Between the cheeks of a robot's fork swings the body that carries the tool flange. Datum: where the bend axis (y, left) crosses the tool axis (x, forward); sizes in mm.

- Cheek faces: y ±45.5. Fork's throat: x −108.
- Right: steel drive hub, 46 pilot, seated at y −42.5, six M4 on radius 29, 52° apart, none within 50° of forward. A bevel pinion comes in through it.
- Left: trunnion, 25 pilot, seated at y 39.5, three M4 on a 14 circle.
- Flange bearings, 72 outside: x 47 to 82, with a 0.5 shim behind. Behind them turn a bevel ring and nut, 66 across, back to x 15.
- Bearing cover: seated at x 86, six M3 on 79.5.
- Fixed liner on the tool axis: 47.27 outside, pressed in behind the ring.
- Left cheek: with the bend axis, J5, at zero, a 4 mm gauge pin passes through it into the ear at x −32, z 0.
- Grease for the bevel gears: M6 inlet on top and M6 vent below, both at x 36.

A 43 mm way must pass between the ears. The hub brings 70 N m, reversing; its screws hold 92 N m by friction. Quantity: 1,000 yearly.

An open pair of ears behind a round gear room is a natural casting, here sand cast in A356-T6 with one core from the front.

The ears end at y ±42.5, so they clear the cheeks by 3 mm. The gear room in front of them is 87 mm round and swings past the cheeks with 2 mm. The slot between them runs from y −22 to 24 and lets the 43 mm way through. A 6 mm web closes the gear room behind and holds the liner in a 47.2 mm seat.

The front is bored in one setting: 72 mm for the bearings, then 67 mm for the bevel ring, which leaves 0.5 mm round it.

Friction at the hub is only 1.3 times the reversing peak, so two 5 mm dowels share the screws' radius at ±76° from forward. They stand 56.3 mm apart and carry 70 / 0.0563 = 1.24 kN each. Nearer to forward the gear room leaves the ear thin. Their holes, 11 mm deep, are drilled and reamed together with the hub, since a pilot and two pins would not match by position alone.

The model, in CadQuery:

```python
"""Wrist body."""

import math
import cadquery as cq

DRAFT = 1.5
LEAD = 0.5
SLIP = 0.04
SHIM = 0.5
PITCH = {3: 0.5, 4: 0.7, 6: 1}
B6805 = (25, 37, 7)
B71811 = (55, 72, 9)
WRIST_ZERO_PIN = 4
J5_ZERO_X = -32
WRIST_R, WRIST_FRONT, EAR_R, EAR_Y, EAR_GAP = 43.5, 86, 37, 42.5, (-22, 24)
HUB_SCREW_R = 29
HUB_SCREW_ANGLES = range(50, 311, 52)
HUB_DOWEL, HUB_DOWEL_ANGLES = (5, 22), (76, -76)  # they carry J5's torque from hub to body, between the screws and clear of the bevel room
J6_BEARING_X = (47, 73)
WRIST_PORT_X = 36
X_AXIS = ((0, 0, 0), (1, 0, 0))
Y_AXIS = ((0, 0, 0), (0, 1, 0))


def polar(radius, angle):
    return radius * math.cos(math.radians(angle)), radius * math.sin(math.radians(angle))


def circle_of(pcd, count, start=0):
    return [polar(pcd / 2, start + 360 * k / count) for k in range(count)]


def turned(corners, axis, origin=(0, 0, 0)):
    """Revolves corners (x, y) about an axis through the origin."""
    return cq.Workplane("XY", origin=origin).polyline(corners).close().revolve(360, *axis)


def tapped(body, plane, points, size, depth, drill_depth=0):
    return (
        body.copyWorkplane(cq.Workplane(plane))
        .pushPoints(points)
        .hole(size, depth)
        .pushPoints(points)
        .hole(size - PITCH[size], drill_depth or depth + 3 * PITCH[size])
    )


def slot_section(z, right, left, throat, mouth, radius):
    """The ear gap at one height; it opens by the draft on both sides of the parting."""
    g = abs(z) * math.tan(math.radians(DRAFT))
    return (
        cq.Workplane("XY", origin=(0, 0, z))
        .moveTo(mouth, right - g)
        .lineTo(mouth, left + g)
        .lineTo(throat - radius, left + g)
        .tangentArcPoint((throat + g, left - radius), relative=False)
        .lineTo(throat + g, right + radius)
        .tangentArcPoint((throat - radius, right - g), relative=False)
        .close()
        .val()
    )


HUB_SCREWS = [polar(HUB_SCREW_R, angle) for angle in HUB_SCREW_ANGLES]
HUB_DOWELS = [polar(HUB_SCREW_R, angle) for angle in HUB_DOWEL_ANGLES]
LINER_D = 47.2

# Casting
ears = (
    cq.Sketch()
    .polygon([(0, -EAR_Y - 4), (EAR_R, -EAR_Y - 1.5), (EAR_R, EAR_Y + 1.5), (0, EAR_Y + 4), (0, -EAR_Y - 4)])
    .vertices(">X")
    .fillet(2)
)
barrel = (
    cq.Sketch()
    .polygon([(2, 0), (2, EAR_R - 2), (26, WRIST_R), (WRIST_FRONT, WRIST_R), (WRIST_FRONT, 0), (2, 0)])
    .vertices(">>X[1]")
    .fillet(30)
)
body = (
    cq.Workplane("XY")
    .placeSketch(ears)
    .revolve(360, *Y_AXIS)
    .union(cq.Workplane("XY").placeSketch(barrel).revolve(360, *X_AXIS))
)
# The inside corners where the barrel meets the ears
body = body.edges("not(%LINE or %CIRCLE)").fillet(3)
body = body.cut(
    cq.Workplane(obj=cq.Solid.makeLoft([slot_section(z, *EAR_GAP, 6, -60, 3) for z in (-70, 0, 70)], True))
)

# Right ear and hub pilot
r = 46 / 2
body = body.cut(turned([
    (0, -EAR_Y + 17.5), (r, -EAR_Y + 17.5), (r, -EAR_Y + LEAD), (r + LEAD, -EAR_Y),
    (39, -EAR_Y), (39, -EAR_Y - 6), (0, -EAR_Y - 6),
], Y_AXIS))

# Left ear and trunnion pilot
r = (B6805[0] + SLIP) / 2
body = body.cut(turned([
    (0, EAR_Y - 3), (r, EAR_Y - 3), (r, EAR_Y - LEAD), (r + LEAD, EAR_Y),
    (39, EAR_Y), (39, EAR_Y + 6), (0, EAR_Y + 6),
], Y_AXIS))

# J5 zero
r = WRIST_ZERO_PIN / 2
body = body.cut(turned([
    (0, 0), (r + 0.3, 0), (r, -0.3), (r, -8), (r - 0.1, -8), (r - 0.1, -9),
    (0, -9 - r * math.tan(math.radians(20))),
], Y_AXIS, (J5_ZERO_X, EAR_Y, 0)))

# Liner seat, bevel room and J6 bearings
r = B71811[1] / 2
shoulder = J6_BEARING_X[0] - SHIM
body = body.cut(turned([
    (4, 0), (4, LINER_D / 2), (12, LINER_D / 2), (12, 67 / 2), (shoulder, 67 / 2), (shoulder, r),
    (WRIST_FRONT - LEAD, r), (WRIST_FRONT, r + LEAD), (WRIST_FRONT, 0),
], X_AXIS))

# Screws
right_ear = cq.Plane(origin=(0, -EAR_Y, 0), xDir=(1, 0, 0), normal=(0, -1, 0))
trunnion_floor = cq.Plane(origin=(0, EAR_Y - 3, 0), xDir=(1, 0, 0), normal=(0, 1, 0))
front = cq.Plane(origin=(WRIST_FRONT, 0, 0), xDir=(0, 1, 0), normal=(1, 0, 0))
body = tapped(body, right_ear, HUB_SCREWS, 4, 12)
body = tapped(body, trunnion_floor, circle_of(14, 3), 4, 9)
body = tapped(body, front, circle_of(79.5, 6, 30), 3, 9)

# Inlet and vent of the bevel room
for side in (1, -1):
    port = cq.Plane(origin=(WRIST_PORT_X, 0, side * WRIST_R), xDir=(1, 0, 0), normal=(0, 0, side))
    body = tapped(body, port, [(0, 0)], 6, 8.5, 12)

# Hub dowels
result = (
    body.copyWorkplane(cq.Workplane(right_ear))
    .pushPoints(HUB_DOWELS)
    .cskHole(HUB_DOWEL[0], HUB_DOWEL[0] + 2 * 0.3, 90, 11)
)
```
